The pickup of a roughness tester needs a hinge without play that also presses its skid on the work with about 0.2 N, and never more than 0.4 N. Distances are from the front edge of the hinge's seat on the slide that carries the pickup. The slide offers a seat 7.05 mm wide and 10 mm long, with M1.6 threads 2.5 and 7.5 mm behind the edge, 1 mm left of centre. The pickup's holder ends 7 mm ahead of the edge and has a seat of the same width, with two M1.6 threads 9.7 mm ahead, 1.9 mm either side of centre. The skid touches the work 84 mm ahead. The pickup swings from 1.7 degrees below level to 2.6 above. We make 1,200 testers a year.

One flat leaf can be both hinge and spring. I cut it by laser from 0.2 mm spring-hard 301 stainless, 21.8 mm long and 7 mm wide, so both seats guide its edges and keep the pickup straight.

Of that length 7 mm is free to bend. Its stiffness is EI/L = 193,000 x 0.00467/7 = 129 N mm per radian. Rising 2.6 degrees adds 5.8 N mm, or 0.07 N at the skid, so 0.2 N becomes 0.27 N, still within the limit. At 0.4 N the stress at the edge of the slide's seat is 0.4 x 84/(7 x 0.2²/6) = 720 MPa, below this steel's yield.

The working force comes from the pickup's weight and a slight bend put in before fitting; at work the leaf lies flat. Four 1.8 mm holes take the M1.6 screws, all in the clamped ends, so no hole weakens the part that bends. Corners are rounded to 0.5 mm.

CAD program (FreeCAD, mm):

```python
"""Skid spring, flat as at work.

x runs rearward, and the front edge of the slide's seat is at x = 56; y points right, z up.
"""

import FreeCAD as App
import Part
from FreeCAD import Vector

MOUNT_X, MOUNT_Z = (56, 66), (4.7, 8.5)
UNDER_SCREWS = [(x, -1) for x in (58.5, 63.5)]
LEAF_T = 0.2
SKID_SPRING_X = 44.2
SKID_SPRING_W = 7
SHELF_SCREWS = [(46.3, 1.9), (46.3, -1.9)]
SMALL_CLEAR = 1.8


def about(size, middle=0):
    return middle - size / 2, middle + size / 2


x = (SKID_SPRING_X, MOUNT_X[1])
y = about(SKID_SPRING_W)
z = MOUNT_Z[0] - LEAF_T
thick = LEAF_T
holes = SHELF_SCREWS + UNDER_SCREWS

blank = Part.makeBox(x[1] - x[0], y[1] - y[0], thick, Vector(x[0], y[0], z))
upright = [e for e in blank.Edges if e.BoundBox.ZLength > thick / 2]
piece = blank.makeFillet(0.5, upright)
for px, py in holes:
    piece = piece.cut(Part.makeCylinder(SMALL_CLEAR / 2, thick + 2, Vector(px, py, z - 1)))

result = piece
Part.show(result)
```
